A shallow plastic box behind the drone's nose holds the power distribution board: 52 V, and up to 350 A for seconds. Design its lid.

Datum: the centre of the box's rim, which measures 248 × 97 mm with 5.5 mm corners. On the rim lies a soft foam gasket, 3 mm thick when free, 248 × 97 mm outside with a 234 × 71 mm window. It also closes the tops of rubber cable seals in the walls, so it must be squeezed to about 2 mm everywhere, however hard the screws are driven. Eight 3.5 mm tapping screws enter the box at x = ±58 and ±108, y = ±42; the gasket has 6.2 mm holes there.

Rinsing water and spray can reach it. It comes off for service. One per aircraft, 20,000 a year.

Foam gives no feel for the right torque, so the lid sets the squeeze itself. A 6 mm stop round each screw reaches 2.1 mm down through the gasket's hole and lands on the box. The screw then tightens on solid plastic, and the foam there stays at 70% of its thickness.

The longest gap between screws is 116 mm, where the foam would bow a flat lid. A rib 232 mm long therefore runs along each long edge, and one 90 mm long along each short edge; they are 2 mm thick and stand 9.5 mm above the plate. Nine cross ribs, 2.5 mm above it, stiffen the 2.5 mm plate between them.

The edge ribs need that height. If the soft foam presses with 0.02 MPa at this squeeze, it lifts long edges with ribs of only 4.5 mm by about 0.3 mm between the middle screws, and short edges with no rib over their 84 mm by about 0.5 mm, just where a cable seal stands: the foam would be 2.4 and 2.6 mm thick there. With all four ribs rising to 12 mm above the lid's underside, no edge lifts by more than 0.15 mm.

I mould it in PC-ABS of V0 grade, because a fault on a 350 A board must not set the lid alight. The outline matches the box's rim. Ribs and stops all lie along the mould's pull, and the gate has a small flat at one long edge, outside the gasket.

The model, in FreeCAD:

```python
"""Power lid. Z = 0 is its underside, 2.1 mm outside the box's rim, and Z points away from the box."""

import math
import FreeCAD as App
import Part
from FreeCAD import Vector

BOX_SIZE = (249, 98)
BOX_WALL = 2.5
LID_SCREWS = [(x, y) for x in (-108, -58, 58, 108) for y in (-42, 42)]
GASKET_T = 3
GASKET_FITTED = 0.7 * GASKET_T


def tan(angle):
    return math.tan(math.radians(angle))


def outline(w, h, x, y, z, r=0, inset=0):
    """A closed rectangular wire centred on (x, y), with corner radius r, moved inward by inset."""
    a, b = w / 2 - inset, h / 2 - inset
    if not r:
        corners = [Vector(x - a, y - b, z), Vector(x + a, y - b, z), Vector(x + a, y + b, z), Vector(x - a, y + b, z)]
        return Part.makePolygon(corners + corners[:1])
    r -= inset
    a, b = a - r, b - r
    arcs = [
        Part.makeCircle(r, Vector(x + i * a, y + j * b, z), Vector(0, 0, 1), start, start + 90)
        for i, j, start in ((1, 1, 0), (-1, 1, 90), (-1, -1, 180), (1, -1, 270))
    ]
    edges = []
    for arc, following in zip(arcs, arcs[1:] + arcs[:1]):
        edges.append(arc)
        edges.append(Part.makeLine(arc.valueAt(arc.LastParameter), following.valueAt(following.FirstParameter)))
    return Part.Wire(edges)


def tapered(w, h, r, z0, z1, draft=1, inset=0, x=0, y=0):
    """The outline drawn from z0 to z1, narrowing by the draft."""
    foot = outline(w, h, x, y, z0, r, inset)
    top = outline(w, h, x, y, z1, r, inset + abs(z1 - z0) * tan(draft))
    return Part.makeLoft([foot, top], True, True)


def cone(d, z0, z1, x, y, draft=1):
    height = abs(z1 - z0)
    axis = Vector(0, 0, math.copysign(1, z1 - z0))
    return Part.makeCone(d / 2, d / 2 - height * tan(draft), height, Vector(x, y, z0), axis)


LID_STOP_D, LID_GATE_X = 6, 17


def make_power_lid():
    plate = tapered(*BOX_SIZE, 6, 0, BOX_WALL, 1.5, 0.5)
    pads = [tapered(2, 93, 0.8, 1, 5, 3, x=22 * i) for i in range(-4, 5)]
    for y in (-46.8, 46.8):  # they keep the long edges on the gasket
        pads.append(tapered(232, 2, 0.8, 1, 12, 2, y=y))
    for x in (-122.3, 122.3):  # and these the short edges, over the cable seals
        pads.append(tapered(2, 90, 0.8, 1, 12, 2, x=x))
    pads.append(tapered(10, 4, 0, 0, 2, 1.5, x=LID_GATE_X, y=BOX_SIZE[1] / 2 - 0.5))  # flat for the gate, clear of the gasket
    stops = [cone(LID_STOP_D, 0, -GASKET_FITTED, x, y) for x, y in LID_SCREWS]
    lid = plate.multiFuse(pads + stops).removeSplitter()
    for z in (BOX_WALL, -GASKET_FITTED):
        lid = lid.cut([cone(3.8, 0, z, x, y, -1) for x, y in LID_SCREWS])
    return lid.removeSplitter()


result = make_power_lid()
Part.show(result)
```
